A small servo motor drives a toothed belt at two places in a robot arm. It needs a mount on which it can be shifted to tension the belt.

Origin on the motor's axis, x along the belt:
- Motor: 60 mm square flange, 50 mm pilot 3 high, four 5.5 mm holes on a 70 circle at 45°; 1.25 kg. It hangs through a window in the casting, 68 mm along x and up to 64 across.
- Casting: flat face with four M5 threads at x = ±19, y = ±37.5.
- The pocket round the mount is 89 mm across in y.
- The pulley's hub starts 7 mm above the casting's face.
- The belt pulls with some 35 N at rated torque, about three times that at peak.
- Tensioning needs at least 2 mm each way.
- Needed: 800 a year.

A flat plate is enough: it lies across the window, and the motor hangs below it. I laser cut it from 5 mm S235, 64 × 87 mm, and plate it with zinc. Five millimetres gives the motor's M5 screws a full diameter of thread and stays 2 mm under the pulley's hub.

The plate rests on the casting along its two short ends, 11 mm or more beyond the window on each side. The fixing screws pass there through slots 10 × 5.5 mm, which let the motor move 2.5 mm each way along the belt. They stand outside the motor's flange, so the belt can be tensioned with the motor in place.

The 50 mm hole that centres the motor is bored after cutting, since a laser's edge is too rough for a pilot. The four threads are tapped in the same set-up.

CAD program (CadQuery, mm):

```python
"""Motor plate."""

import cadquery as cq

CLEARANCE = {3: 3.4, 4: 4.5, 5: 5.5, 6: 6.6, 8: 9, 10: 11, 16: 16.5}
SERVO_60 = {"pilot": 50, "circle": 70, "screw": 5}
PLATE_SIZE, PLATE_SHEET, PLATE_SLOTS = (64, 87), 5, [(x, y) for x in (-19, 19) for y in (-37.5, 37.5)]


def make_motor_plate():
    return (
        cq.Workplane("XY")
        .rect(*PLATE_SIZE)
        .extrude(PLATE_SHEET)
        .edges("|Z")
        .fillet(8)
        .cut(cq.Workplane("XY").pushPoints(PLATE_SLOTS).slot2D(10, CLEARANCE[5]).extrude(PLATE_SHEET))
        .cut(cq.Workplane("XY").circle(SERVO_60["pilot"] / 2).extrude(PLATE_SHEET))
        .cut(
            cq.Workplane("XY")
            .polarArray(SERVO_60["circle"] / 2, 45, 360, 4)
            .circle(SERVO_60["screw"] / 2)
            .extrude(PLATE_SHEET)
        )
    )


result = make_motor_plate()
```
